Bench cushion for an open shuttle that stands outdoors all year.

- It is carried by a flat plywood board, 1,002 x 382 mm. Take the board's top as height zero.
- Board and cushion drop into a plastic pan and must lift out by hand. The pan's opening is about 1,063 x 443 mm at its rim, 68 mm up, with 82 mm corners. Its walls lean in slightly toward a rounded foot.
- The gap at the rim should be covered, so that rain and coins stay out.
- Two people sit on it, or three on the rear bench, at 736 N each.
- The sitting surface should be 105 to 125 mm above the board, with a soft front edge for the thighs.
- The surface is wiped clean and gets wet.
- 300 a year, one shape for all benches.

Cut foam under a sewn cover would soak up rain through its seams. Self-skinning foam comes out of the mould with a closed surface, and one mould serves all three benches.

The body is 115 mm thick. Its foot is drawn in to about 1,026 x 406 mm, which clears the pan's rounded foot, and it widens upward so that it leaves the pan easily. On the rim lies a moulded bead, which runs all round and stands out to 1,073 x 453 mm. It is wider than the opening, so it covers the gap from above and turns falling coins away. If it hung 4 mm above the rim and its underside sloped down and inward, water that runs off the cushion would follow it into the pan. So the underside is flat and lies 67 mm above the board, where it presses on the rim by 1 mm, and its lower edge lets the water drip 2 mm outside the pan's 3 mm wall. Just under the bead the body measures 1,060 x 440 mm. That leaves it about 1.5 mm of play each way, so the edge stays outside the wall even when the cushion sits off centre.

The bead's lower edge is also the widest line of the part, so the mould parts there and both halves release without undercuts. Above it the edge slopes inward and is rounded by 30 mm at the top, which keeps pressure off the thighs. Three riders on a 1,070 mm bench press with about 5 kPa on average, but with two to four times as much under their sit bones. The foam can be soft, but it must bear about 20 kPa there without being squeezed flat onto the board.

CAD program (CadQuery, mm):

```python
"""Cushion. Heights count from the ground here, so the board's top lies at z = 582."""

import cadquery as cq

SKIN = 3
SEAT_Z, SEAT_DEPTH, SEAT_HALF = 570, 450, 535
CORNER = 85

BOARD_TOP = SEAT_Z + SKIN + 9
PIPING = 649  # the bead's flat underside, which presses on the pan's rim by 1
TOP = 697

# The shoulder that runs all round: (inset, height) or (inset, height, radius)
SHOULDER = [
    (22, BOARD_TOP),
    (13, 596, 20),
    (5, PIPING),
    (-1.5, PIPING),
    (-0.5, PIPING + 6, 3),
    (4.5, PIPING + 14),
    (6, 680, 18),
    (45, TOP, 30),
]

# Half section, measured outward from the centre of a corner
points = [(0, BOARD_TOP), *((CORNER - p[0], p[1]) for p in SHOULDER), (0, TOP)]
section = cq.Sketch().polygon([*points, points[0]])
for inset, height, radius in (p for p in SHOULDER if len(p) == 3):
    spot = cq.selectors.NearestToPointSelector((CORNER - inset, height, 0))
    section = section.reset().vertices(spot).fillet(radius)
section = section.reset()

# Centres of the corners, and the straight runs between them
x, y0, y1 = SEAT_HALF - CORNER, CORNER, SEAT_DEPTH - CORNER
width, depth = 2 * x, y1 - y0

corner = cq.Workplane("XZ").placeSketch(section).revolve(90, (0, 1, 0), (0, 0, 0))

result = cq.Workplane("XY", origin=(0, y0, BOARD_TOP)).box(
    width, depth, TOP - BOARD_TOP, centered=(True, False, False)
)
for centre, angle, run in [
    ((x, y0, 0), 0, depth),
    ((x, y1, 0), 90, width),
    ((-x, y1, 0), 180, depth),
    ((-x, y0, 0), 270, width),
]:
    side = cq.Workplane("XZ").placeSketch(section).extrude(-run)
    for piece in (side, corner):
        result = result.union(piece.rotate((0, 0, 0), (0, 0, 1), angle).translate(centre))
```
